This arm carries the left drive wheel's gearmotor on a small indoor robot and lets the wheel follow the floor. One is needed a year. Datum: the floor below the axle, on the robot's centreline; x forward, y left, z up, in mm.

- Pivot: 8 mm shoulder screw along y at x 84, z 22, between fork faces at y 97 and y 112.
- Gearmotor: shaft at x 0, z 36; mounting face at y 107.4, looking outward; 37 mm gearhead centred at z 29, six M3 threads on a 31 mm circle, two level with its centre, 12 mm boss round the shaft. The wheel's hub, 16 mm across, starts at y 114.
- Spring: pulls rearward with up to 21 N at x 61, y 104, z 76, by a hook of 0.9 mm wire.
- Travel: 4° up, to a lug with its underside at z 70 (x -24 to -8, y 96 to 106.8); 8.5° down, to a wall face at x 49, z 44 to 68.
- A 6 × 3 mm magnet must face a switch at x -32.5, y 94, z 33 at full droop.
- Worst wheel load: 41 N upward.

One arm a year with a motor seat, a spring crank and two stops in one piece suits printing in PETG. Every feature ends on the flat outer face, so it prints lying on that face, and the wheel and spring loads run along the layers.

The arm is 14.6 mm wide, which leaves 0.2 mm at each fork face. The pivot bore is drilled to 8.1 mm. The gearhead sits in a 37.5 mm pocket behind a 4.4 mm plate. Only four of its six screws are used, because the wheel hub covers the two beside the shaft.

Ahead of the motor the section is about 14.6 × 21.6 mm. Even 41 N at 52 mm gives only about 2 MPa of bending stress there. The spring's eye is a 2.4 mm tab with a 2.2 mm hole, thin enough for the hook to go round. Both stop faces are cut at the angle of the arm's end positions, so they land flat. The magnet's pocket is turned back by the 8.5° of droop.

The part in CadQuery (millimetres):

```python
"""Left arm."""

from math import atan2, cos, degrees, hypot, radians, sin
import cadquery as cq

M3_CLEAR = 3.4
MAGNET_D, MAGNET_T = 6, 3
WHEEL_D = 72
AXLE_Z = WHEEL_D / 2
GEARHEAD_D = 37
GEARHEAD_DROP = 7
GEARHEAD_SCREW_R = 15.5
ARM_Y, ARM_T, ARM_TOP = 107.4, 4.4, 79
PIVOT, RISE, DROOP = (84, 22), 4, 8.5  # low and far ahead, so that driving and braking change the tyre's load little
FORK_Y, RISE_STOP_Z = 97, 70
EYE_D, EYE_T, EYE_BACK = 2.2, 2.4, 3  # thin enough for the spring's hook to go round
SHOULDER_BORE = 8.1
PIVOT_BOSS_D = 16
END_PLAY = 0.2
ARM_SPRING_X, ARM_SPRING_Y, ARM_SPRING_Z = (-8, 59), 104, 76
DROP_SWITCH = (-32.5, 33)
WALL = 3
WELL_REAR = -45
WELL_FRONT = 46


def polar(r, angle):
    return r * cos(radians(angle)), r * sin(radians(angle))


def ring(r, count, start=0):
    return [polar(r, start + k * 360 / count) for k in range(count)]


def swung(point, centre, angle):
    dx, dy = point[0] - centre[0], point[1] - centre[1]
    x, y = polar(hypot(dx, dy), degrees(atan2(dy, dx)) + angle)
    return centre[0] + x, centre[1] + y


def side_slab(points, ys):
    return cq.Workplane("XZ", origin=(0, ys[1], 0)).polyline(points).close().extrude(ys[1] - ys[0])


GEARHEAD_HOLES = [(x, z - GEARHEAD_DROP) for x, z in ring(GEARHEAD_SCREW_R, 6, 180)]  # 37D face, from the axle
GEARHEAD_SCREWS = GEARHEAD_HOLES[:4]  # the two beside the shaft lie behind the hub
DROP_MAGNET = swung(DROP_SWITCH, PIVOT, -DROOP)  # it faces the switch when the wheel hangs
ARM_INNER, ARM_OUTER = FORK_Y + END_PLAY, ARM_Y + ARM_T
GEARHEAD = (0, AXLE_Z - GEARHEAD_DROP)

(x, z), r, width = PIVOT, PIVOT_BOSS_D / 2, ARM_OUTER - ARM_INNER
eye, eye_under, eye_top = ARM_SPRING_X[1], ARM_SPRING_Z - EYE_T / 2, ARM_SPRING_Z + EYE_T / 2
neck = (WELL_FRONT - 2, 37)
rise_stop = [swung((along, RISE_STOP_Z), PIVOT, RISE) for along in (WELL_REAR, ARM_SPRING_X[0])]
droop_stop = [swung((WELL_FRONT + WALL, up), PIVOT, -DROOP) for up in (44, 68)]

plate = (
    side_slab([(-37, 56), (-37, 44), (-20, z - r), (-8, 7.5), (8, 7.5), (20, z - r), (x, z - r), (x, z + r), neck, (-6, ARM_TOP), (-21, ARM_TOP)], (ARM_INNER, ARM_OUTER))
    .edges("|Y")
    .filter(lambda e: e.Center().x < 10)
    .fillet(6)
)
horn_relief = side_slab([*rise_stop, (-4, 55), neck, (neck[0], ARM_TOP), (rise_stop[0][0], ARM_TOP)], (ARM_INNER, ARM_Y))  # the horn is thin, beside the spring
pivot_boss = cq.Workplane("XZ", origin=(x, ARM_OUTER, z)).circle(r).extrude(width)
# Bell crank ahead of the wheel well: the spring pulls on its eye, and its back is the droop stop
crank = side_slab([(56, z + r), *droop_stop, (eye + 6.5, droop_stop[1][1]), (eye + 6.5, eye_under), (eye, eye_under), (eye, eye_top), (eye + 13, eye_top), (74, 50), (x + 4, z + 5)], (ARM_INNER, ARM_OUTER))
eye_bore = cq.Workplane("XY", origin=(eye + EYE_BACK, ARM_SPRING_Y, eye_under)).circle(EYE_D / 2).extrude(EYE_T)

inner = cq.Workplane("XZ", origin=(0, ARM_INNER, 0))  # x forward, z up; its normal is -y
part = plate.cut(horn_relief).union(pivot_boss).union(crank).cut(eye_bore)
part = part.copyWorkplane(inner).pushPoints([PIVOT]).hole(SHOULDER_BORE)
# Seat of the gearhead, and the pocket of the wheel-drop magnet
part = (
    part.copyWorkplane(inner)
    .pushPoints([GEARHEAD])
    .hole(GEARHEAD_D + 0.5, ARM_Y - ARM_INNER)
    .faces("<Y")
    .edges("%CIRCLE")
    .edges(cq.selectors.RadiusNthSelector(-1))
    .chamfer(0.5)
)
part = part.copyWorkplane(inner).pushPoints([(0, AXLE_Z)]).hole(12.4)
part = part.copyWorkplane(inner).pushPoints([(along, AXLE_Z + up) for along, up in GEARHEAD_SCREWS]).hole(M3_CLEAR)
part = part.copyWorkplane(inner).pushPoints([DROP_MAGNET]).hole(MAGNET_D + 0.2, MAGNET_T)

result = part
```
